Design the top cover of a tissue processor: one wipeable skin that sheds xylene and alcohol. Datum: x rearward, y left from machine centre, z from floor.

The cabinet is x -297 to 277, y ±350; the cover comes down to z 1,035. Side flanges at z 1,058 carry M4 nuts at x -245/15, y ±336. Two steel rests prop the rear of the cover from below at x 165, y ±318 to ±340, z 1,140. The chamber rim, centred at x -80, y 145, z 1,094, rises 12 degrees rearward. Its 10 mm foam seal wants 25% squeeze; the 280 mm wide lid lifts through the cover, needing x -262 to 83.

Behind the lid, at x 185, y 145, goes a 94 x 154 x 20 mm filter on a 3 mm seal, over a fan with a 60 mm inlet and M4 lugs at y ±52 from centre. A steel hood over the filter is held by two 10 x 4 mm magnets, let into the cover at x 150, y 0/290. A screen housing bolts on at x 130/165, y -267.5/-127.5, with a 25 mm cable hole between. A curved foot below it takes two 3.5 mm tapping screws from inside the cover, square to the skin at x 73, y -297.5/-97.5, z 1,073. A loose 297 x 295 mm tray, centred at x -115.5, y -197.5, needs locating; 30 N. 400 yearly.

At 582 x 712 mm and 400 a year, an injection tool is hard to pay back. Thermoforming needs one cheap tool and gives a skin without joints. I choose flame-retardant ABS with a 4 mm wall, trimmed on five axes. Xylene attacks ABS, so the cover is painted.

Forming asks for draft and round edges: 2 degrees on the outer sides, 3 on the hump and well, and 10 mm on most outside edges.

Over the chamber the skin rises as a hump parallel to the sloping rim. Its underside is 7.5 mm above the rim, which squeezes the 10 mm foam by a quarter. The opening is 353 x 288 mm, 4 mm clear of the lid on each side.

Behind it, a 112 x 172 mm well with its floor at z 1,110 takes filter and seal, with holes for the fan. On the other side a pad 8 mm high locates the tray without fasteners. The screen's holes are trimmed in the rear shoulder at z 1,144.

The part in build123d (millimetres):

```python
"""Top cover."""

from math import radians, tan
from build123d import *

CUT, KEEP = Mode.SUBTRACT, Mode.INTERSECT
AFT = (1, 0, 0)
LEFT = (0, 1, 0)
UP = (0, 0, 1)


def grid(us, vs):
    return [(u, v) for u in us for v in vs]


def rect(u0, u1, v0, v1, r=0):
    return [(*p, r) if r else p for p in ((u0, v0), (u1, v0), (u1, v1), (u0, v1))]


EAVES = 1035
TOP = 1062
SHOULDER = 1144
BLOWER_LUG = 52
CHAMBER_AT = (-80, 145, 894)
DEPTH = 200
SLOPE = 12
CHAMBER, RIM = Pos(CHAMBER_AT), Pos(0, 0, DEPTH) * Rot(0, -SLOPE, 0)
LID = CHAMBER * RIM
MAGNET = (10, 0, 4)
FOAM_GAP = 7.5
COVER_MOUTH = rect(-266, 87, CHAMBER_AT[1] - 144, CHAMBER_AT[1] + 144, 20)
COVER_X, COVER_SIDE, COVER_WALL, COVER_DRAFT, HUMP_Y = (-300, 282), 356, 4, 2, (-34, 324)
LEAN = 19
SCREEN_Y = -197.5
SCREEN_HALF = 147.5
SCREEN_FOOT = (98, 1112)
KNEE, BROW = [(SCREEN_FOOT[0] + (z - SCREEN_FOOT[1]) * tan(radians(LEAN)), z) for z in (TOP, SHOULDER)]
KNEE_R = 60
KNEE_TILT = (90 - LEAN) / 2
CREST = (205, SHOULDER)
KNEE_PLACE = Pos(KNEE[0] - KNEE_R * tan(radians(KNEE_TILT)), SCREEN_Y, TOP + KNEE_R) * Rot(0, -KNEE_TILT, 0) * Pos(0, 0, -KNEE_R)
RIB_X, RIB_W, RIB_PITCH, RIB_TOPS = 127, 19, 24.5, (1108, 1108, 1107, 1105, 1102, 1098)
RIB_XS = [RIB_X + k * RIB_PITCH for k in range(len(RIB_TOPS))]
FLUTES = {COVER_SIDE - 4.2: [rect(x, x + RIB_W, z, SHOULDER + 5, 3) for x, z in zip(RIB_XS, RIB_TOPS)],
          COVER_SIDE - 2: [rect(x + RIB_W, x + RIB_PITCH, EAVES - 5, 1100, 2) for x in RIB_XS[:-1]]}
COVER_HOLES = grid((-245, 15), (-336, 336))
WELL, WELL_Z, HOOD_MAGNETS = (185, 145), 1110, grid([150], (0, 290))
WELL_HOLES = grid([WELL[0]], (WELL[1] - BLOWER_LUG, WELL[1] + BLOWER_LUG))
TRAY_X = (-264, 33)
FOOT_BOSSES = grid([0], (-100, 100))
SCREEN_HOLES, SCREEN_LEAD = grid((130, 165), (SCREEN_Y - 70, SCREEN_Y + 70)), (152, SCREEN_Y)


def outline(points):
    """A closed sketch. (u, v, r) rounds that corner; (u, v, um, vm) is reached by an arc through (um, vm)."""
    with BuildSketch() as sketch:
        with BuildLine():
            for p, q in zip(points[-1:] + points, points):
                ThreePointArc(p[:2], q[2:], q[:2]) if len(q) == 4 else Line(p[:2], q[:2])
        make_face()
        for u, v, r in (p for p in points if len(p) == 3):
            fillet(sketch.vertices().sort_by_distance((u, v, 0))[0], r)
    return sketch.sketch


def prism(axis, a, b, sketch, mode=Mode.ADD, on=Location(), taper=0):
    """Extrudes a sketch or outline from a to b. Its (u, v) are (y, z) along X, (x, z) along Y and (x, y) along Z."""
    plane, way = {"X": (Plane.YZ, AFT), "Y": (Plane.XZ, LEFT), "Z": (Plane.XY, UP)}[axis]
    start, end = on * Pos(Vector(way) * a), on * Pos(Vector(way) * b)
    sketch = outline(sketch) if isinstance(sketch, list) else sketch
    extrude(start * plane.location * sketch, abs(b - a), dir=(end.position - start.position).normalized(), taper=taper, mode=mode)


def rounds(axis, a, b, d, centres=((0, 0),), mode=Mode.ADD, on=Location()):
    with BuildSketch() as sketch:
        with Locations(*centres):
            Circle(d / 2)
    prism(axis, a, b, sketch.sketch, mode, on)


def holes(axis, a, b, d, centres=((0, 0),), on=Location()):
    rounds(axis, a, b, d, centres, CUT, on)


def drafted(z0, z1, u0, u1, v0, v1, r, draft, mode=Mode.ADD, on=Location()):
    """A block with round corners that narrows from z0 to z1."""
    d = abs(z1 - z0) * tan(radians(draft))
    loft([on * Pos(0, 0, z) * outline(rect(u0 + i, u1 - i, v0 + i, v1 - i, r)) for z, i in ((z0, 0), (z1, d))], ruled=True, mode=mode)


def inset(points, t):
    """The open line that runs t to the left of the given one."""
    ways = [(Vector(q[:2]) - Vector(p[:2])).normalized() for p, q in zip(points, points[1:])]
    moved = []
    for p, a, b in zip(points, ways[:1] + ways, ways + ways[-1:]):
        step = (a + b) * (t / (1 + a.dot(b)))
        moved.append((p[0] - step.Y, p[1] + step.X, *[r - t if a.cross(b).Z > 0 else r + t for r in p[2:]]))
    return moved


def cover_body(w):
    """The top cover as a solid, less w all over."""
    z0, flare = EAVES - 15, 15 * tan(radians(COVER_DRAFT)) - w
    low, high = [(p.X, p.Z) for p in ((LID * Pos(x, 0, FOAM_GAP + COVER_WALL)).position for x in (-211, 186.4))]
    with BuildPart() as hump:
        drafted(z0, SHOULDER + 5, -400, 400, HUMP_Y[0] + w, HUMP_Y[1] - w, 0, 3)
        prism("Y", *HUMP_Y, inset([(125, z0), (125, SHOULDER), (high[0], SHOULDER, 60), low, (low[0], z0)], w), KEEP)
        tops = hump.faces().filter_by(lambda f: f.normal_at().Z > 0.9)
        fillet([e for e in tops.edges() if abs(e.tangent_at().Y) < 0.5], 10 - w)
    with BuildPart() as pad:  # locates the work tray
        i = 5 + w * tan(radians(32.5))
        prism("Z", TOP - w - 1, TOP - w + 8, rect(TRAY_X[0] + i, TRAY_X[1] - i, SCREEN_Y - SCREEN_HALF + i, SCREEN_Y + SCREEN_HALF - i, 65 - i), taper=25)
        fillet(pad.edges().group_by(Axis.Z)[-1], 10 - w)
    with BuildPart() as part:
        drafted(z0, SHOULDER + 5, COVER_X[0] - flare, COVER_X[1] + flare, -COVER_SIDE - flare, COVER_SIDE + flare, 0, COVER_DRAFT)
        prism("Y", -400, 400, inset([(300, z0), (300, 1128), (*CREST, 400), BROW, (*KNEE, KNEE_R), (-320, TOP), (-320, z0)], w), KEEP)
        smooth = [e for f in part.faces().filter_by(GeomType.CYLINDER) for e in f.edges() if abs(e.tangent_at().Y) > 0.9]
        fillet([e for e in part.edges() if e.center().Z > z0 + 1 and e not in smooth], 10 - w)  # edge radius
        add([hump.part, pad.part])
        if not w:
            fillet([e for e in part.edges(Select.NEW) if abs(e.center().Z - TOP) < 0.01], 2)
        drafted(SHOULDER + 5, WELL_Z - w, WELL[0] - 56 - w, WELL[0] + 56 + w, WELL[1] - 86 - w, WELL[1] + 86 + w, 12 + w, 3, CUT)
        for level, r in ((-1, 5 + w), (1, 12 - w)):
            fillet([e for e in part.edges() if abs(e.tangent_at().Z) < 0.5 and level * (e.center().Z - WELL_Z - 12) > 0
                    and abs(e.center().X - WELL[0]) < 62 and abs(e.center().Y - WELL[1]) < 92], r)
    return part.part


with BuildPart() as part:
    add(cover_body(0))
    add(cover_body(COVER_WALL), mode=CUT)
    split(bisect_by=Plane.XY.offset(EAVES))
    prism("Z", EAVES, SHOULDER, COVER_MOUTH, CUT)
    for floor, flutes in FLUTES.items():
        for s in (-1, 1):
            prism("Y", s * floor, s * (COVER_SIDE + 1), Sketch() + [outline(f) for f in flutes], CUT)
    holes("Z", EAVES, SHOULDER, 5, COVER_HOLES + SCREEN_HOLES + WELL_HOLES)
    holes("Z", EAVES, SHOULDER, 57, [WELL])
    holes("Z", EAVES, SHOULDER, MAGNET[0] + 0.1, HOOD_MAGNETS)
    holes("Z", EAVES, SHOULDER, 25, [SCREEN_LEAD])
    holes("Z", -6, 1, 4, FOOT_BOSSES, KNEE_PLACE)

result = part.part
```
